- Carries drive from a robot's centre out to one wheel, with a bevel gear on each end.
- Datum: the cone apex of the inner gear. The outer gear's apex is at 378 mm.
- Each gear is bought with a 12 mm bore and a 4 mm keyway. Its bore runs from 16.6 to 36 mm from its own apex, and its teeth reach in to 14 mm. Nothing may reach nearer to an apex than 12 mm.
- Two needle bearings for a 12 mm shaft, without inner rings, lie 37.6 to 47.6 mm from each apex. Between them runs a tube of 14 mm bore. The tube also holds the bearings, and a bronze washer 1.5 mm thick behind each gear passes the gear's thrust to the tube's end.
- Torque is 5.8 N m steady. A wheel slips at 22 N m, measured here. Speed is 123 rpm, both ways.
- Greased and shut in.
- 30 a year.

Gears and needles all ask for 12 mm, so the shaft keeps one diameter from end to end. It starts as drawn C45 bar, 344.8 mm long, and is ground over its whole length. The needles run straight on the steel, so those zones are hardened.

- **Torque.** A key seat 4 mm wide and 2.5 mm deep leaves a torsion modulus of about 301 mm³. At wheel slip that gives 22,000 / 301 = 73 MPa.
- **Bending.** Each gear overhangs its bearing. At slip its teeth push with 22,000 / 18 = 1,222 N, 24.6 mm from the bearing's middle. That is 30 N m, or 177 MPa in the plain shaft. With the twist there it comes to about 210 MPa, under half of the 500 MPa or so at which drawn C45 yields.
- **Fatigue.** The shaft turns under that push, so the bending reverses each turn. The weak spot is the key seat's end next to the bearing, 17.5 mm from the push, where the bending modulus is about 132 mm³. At steady torque the push is 5,800 / 18 = 322 N, and the bending 322 x 17.5 / 132 = 43 MPa. Doubled for the notch that is about 85 MPa, and drawn C45 bears some 250 MPa without end. At slip it is about 325 MPa: short slips do no harm, but many hours of them in all would crack the shaft.
- **Keys.** Each seat takes an 18 mm key, nearly as long as the gear. At slip its straight 14 mm presses on the shaft with about 105 MPa.
- **Ends.** The shaft stops level with each gear's inner face, 16.6 mm from the apex. An M4 thread in each end takes a screw and washer that keep the gear on.
- **Wind-up.** Over 325 mm the shaft twists 0.7 degrees at steady torque, which a wheel drive tolerates.

The part in CadQuery (millimetres):

```python
"""Leg shaft."""

from math import radians, tan
import cadquery as cq

LEAD = 0.5  # lead-in chamfer on shaft ends
PITCH = {4: 0.7}  # ISO 261 coarse
KEY = {"shaft": (4, 4, 18, 2.5)}
FOOT_R = 378
SHAFT_D = 12
SHAFT_END = 16.6
DRIVE_KEY = 26.5


def tap(d, depth):
    """A blind thread, with its core hole three pitches deeper."""
    core, deep = (d - PITCH[d]) / 2, depth + 3 * PITCH[d]
    return (
        cq.Workplane("XZ")
        .polyline([(0, 0), (d / 2, 0), (d / 2, -depth), (core, -depth), (core, -deep), (0, -deep - core * tan(radians(20)))])
        .close()
        .revolve(360, (0, 0), (0, 1))
    )


def key_seat(d, z, key):
    """The closed seat of a parallel key in a shaft along z."""
    width, high, length, sunk = KEY[key]
    seat = cq.Plane(origin=(d / 2 - sunk, 0, z), xDir=(0, 0, 1), normal=(1, 0, 0))
    return cq.Workplane(seat).slot2D(length, width).extrude(high)


result = (
    cq.Workplane("XY", origin=(0, 0, SHAFT_END))
    .circle(SHAFT_D / 2)
    .extrude(FOOT_R - 2 * SHAFT_END)
    .faces("<Z or >Z")
    .edges()
    .chamfer(LEAD)
)

for z in (DRIVE_KEY, FOOT_R - DRIVE_KEY):
    result = result.cut(key_seat(SHAFT_D, z, "shaft"))

# For the screws and washers that keep a shaft's two gears on it.
end_tap = tap(4, 8)
result = result.cut(end_tap.rotate((0, 0, 0), (1, 0, 0), 180).translate((0, 0, SHAFT_END)))
result = result.cut(end_tap.translate((0, 0, FOOT_R - SHAFT_END)))
```
